This shaft turns a gripper's head when a piston slides along it. Distances in mm run rearward from the body's front joint.

- Bearings: 12 mm bore, -12 to -2, taking 850 N either way; 10 mm bore, 42.5 to 47.5, floating.
- Piston nut: bore 11, root 14.4, right-hand, four starts, lead 26, 15 long; its front face travels from 2.8 to 15.8, with 0.5 to spare at each end. The nut cannot turn; at 2.8 it has a tooth centred at 5.05 on the side of each of the head's cross pins, so the flats must be clocked to the helix. Up to 1.24 N m.
- O-rings run on the shaft at -0.7 to 1.3 (bore 14), 24 to 39.5 and 48.7 to 50.7 (bores 10.2).
- Head: bore 12, pushed on from the front against the bearing; two fixed cross pins at -18.6 leave 9.5 between them. An M8 x 0.75 screw, seated at -21.5, clamps it with 2 kN.
- A 4.95 mm rod slides through; its O-ring travels between 41 and 48.4.
- The shop's mills have no rotary axis.
- 400 a year.

Without a rotary axis the helix has to be chased on a lathe with a form tool. I use quenched and tempered 42CrMo4 bar and harden nothing afterwards, so the flanks stay true. Seats and seal tracks are ground.

The helix is 14 mm across and runs from 7.8 to 22.7, so 6.9 mm still engages at the far end of travel. In front of it a groove 5.5 wide and 10.4 in diameter gives the tool its run. Torsion there is only 6 MPa at 1.24 N m.

The shaft steps from 12.01 at the nose, through a shoulder and 13.9 journal, to a 9.99 track at the rear. Two flats, 9.46 apart and open to the front, slide between the head's pins.

The bore is 5.1 from 38 rearward, where the rod's seal runs, and 5.5 from there to the screw's thread, for clearance. The price is at the flats: 0.73 mm of steel over the M8 thread, with at most 40 MPa from the clamp.

The model, in CadQuery:

```python
"""Spindle. Quenched and tempered bar: nothing is hardened after the helix is cut, so its flanks stay true."""

from math import radians, tan
import cadquery as cq

LEAD_IN, EDGE = 0.4, 0.3
PITCH = {2.5: 0.45, 3: 0.5, 4: 0.7, 5: 0.8, 8: 0.75, 25: 0.75}  # ISO metric: coarse to M5, fine above
DRILL_POINT = 140
PILOT_L = 2.3
FRONT_BEARING, FRONT_BEARING_Y = (12, 24, 10), -12
SPINDLE_FROM, SPINDLE_TO = -21, 51
NOSE_D, JOURNAL_D, TRACK_D = 12.01, 13.9, 9.99
FLATS_AF, FLATS_TO = 9.46, -16.8
RUNOUT_FROM, HELIX_FROM, HELIX_TO, RUNOUT_D = PILOT_L, 7.8, 22.7, 10.4
UNDERCUT_W, UNDERCUT_R, NOSE_UNDERCUT_D, TRACK_UNDERCUT_D = 1.3, 0.5, 11.4, 9.4
ROD_BORE, ROD_BORE_FROM, ROD_WAY_D = 5.1, 38, 5.5
LEAD = 26
STARTS = 4
FLANK_ANGLE = 15
FLANK_PLAY = 0.1
HELIX_D = 14
HELIX_ROOT_D = 10.6
NUT_BORE = 11
HELIX_PITCH = LEAD / STARTS
HELIX_MEAN_D = (HELIX_D + NUT_BORE) / 2
NOSE_THREAD = 8
NOSE_DEPTH = 9.5


def turned(profile, at=0, way=1):
    """Revolves a profile of (diameter, distance) about Z, from the height at, upwards or (way = -1) downwards."""
    points = [(d / 2, at + way * s) for d, s in profile]
    return cq.Workplane("XZ").polyline(points).close().revolve(360, (0, 0, 0), (0, 1, 0))


def point_length(d):
    return d / 2 / tan(radians(DRILL_POINT / 2))


def drilled(at, d, depth):
    return turned([(0, 0), (d, 0), (d, depth), (0, depth + point_length(d))], at)


def countersunk(at, d, way=1):
    return turned([(0, 0), (d, 0), (0, d / 2)], at, way)


def counterbored(at, d, depth):
    return turned([(0, 0), (d, 0), (d, depth), (0, depth)], at)


def tapped(at, d, depth):
    return (
        drilled(at, d - PITCH[d], depth + 2 * PITCH[d])
        .union(counterbored(at, d, depth))
        .union(countersunk(at, d + LEAD_IN))
    )


def undercut(floor_d, at, width):
    """A groove with rounded corners in a shaft."""
    inner, outer = floor_d / 2, floor_d * 1.5
    section = (
        cq.Sketch()
        .polygon([(inner, at), (outer, at), (outer, at + width), (inner, at + width), (inner, at)])
        .vertices("<X")
        .fillet(UNDERCUT_R)
    )
    return cq.Workplane("XZ").placeSketch(section).revolve(360, (0, 0, 0), (0, 1, 0))


SHOULDER_Y = FRONT_BEARING_Y + FRONT_BEARING[2]
SPINDLE_FRONT = [(NOSE_D - 2 * LEAD_IN, SPINDLE_FROM), (NOSE_D, SPINDLE_FROM + LEAD_IN), (NOSE_D, SHOULDER_Y), (JOURNAL_D - LEAD_IN, SHOULDER_Y),
                 (JOURNAL_D, SHOULDER_Y + 2 * EDGE), (JOURNAL_D, HELIX_FROM)]
SPINDLE_REAR = [(HELIX_D, HELIX_FROM), (HELIX_D, HELIX_TO - LEAD_IN), (HELIX_D - 2 * LEAD_IN, HELIX_TO), (TRACK_D, HELIX_TO),
                (TRACK_D, SPINDLE_TO - EDGE), (TRACK_D - 2 * EDGE, SPINDLE_TO)]
# Where a groove's centre passes +x, the side that a flat faces: the nut's tooth stands there with the piston at its front end
HELIX_START = (RUNOUT_FROM + HELIX_FROM) / 2
ROOT_W = (HELIX_PITCH + FLANK_PLAY) / 2 - (HELIX_MEAN_D - HELIX_ROOT_D) * tan(radians(FLANK_ANGLE))


def helical_groove(root_d, open_d, start):
    """One turn of a groove of the helix, from +x at start."""
    open_w = ROOT_W + abs(open_d - root_d) * tan(radians(FLANK_ANGLE))
    path = cq.Wire.makeHelix(LEAD, LEAD, HELIX_MEAN_D / 2, center=cq.Vector(0, 0, start))
    return (
        cq.Workplane("XZ")
        .polyline([(root_d / 2, start - ROOT_W / 2), (open_d / 2, start - open_w / 2), (open_d / 2, start + open_w / 2), (root_d / 2, start + ROOT_W / 2)])
        .close()
        .sweep(cq.Workplane(obj=path), isFrenet=True)
    )


groove = helical_groove(HELIX_ROOT_D, HELIX_D + 2 * LEAD_IN, HELIX_START)
spindle = (
    turned([(ROD_BORE, SPINDLE_FROM), *SPINDLE_FRONT, *SPINDLE_REAR, (ROD_BORE, SPINDLE_TO)])
    .cut(drilled(SPINDLE_FROM, ROD_WAY_D, ROD_BORE_FROM - SPINDLE_FROM))
    .cut(tapped(SPINDLE_FROM, NOSE_THREAD, NOSE_DEPTH))
    .cut(countersunk(SPINDLE_TO, ROD_BORE + 2 * LEAD_IN, way=-1))
    .cut(undercut(NOSE_UNDERCUT_D, SHOULDER_Y - UNDERCUT_W, UNDERCUT_W))
    .cut(undercut(RUNOUT_D, RUNOUT_FROM, HELIX_FROM - RUNOUT_FROM))
    .cut(undercut(TRACK_UNDERCUT_D, HELIX_TO, UNDERCUT_W))
)
for i in range(STARTS):
    spindle = spindle.cut(groove.rotate((0, 0, 0), (0, 0, 1), i * 360 / STARTS))

# Flats, open to the front, which slide in between the head's two pins
flats = (
    cq.Workplane("XY", origin=(0, 0, SPINDLE_FROM))
    .pushPoints([(side * (FLATS_AF / 2 + NOSE_D) / 2, 0) for side in (1, -1)])
    .rect(NOSE_D - FLATS_AF / 2, 2 * NOSE_D)
    .extrude(FLATS_TO - SPINDLE_FROM)
)

result = spindle.cut(flats)
```
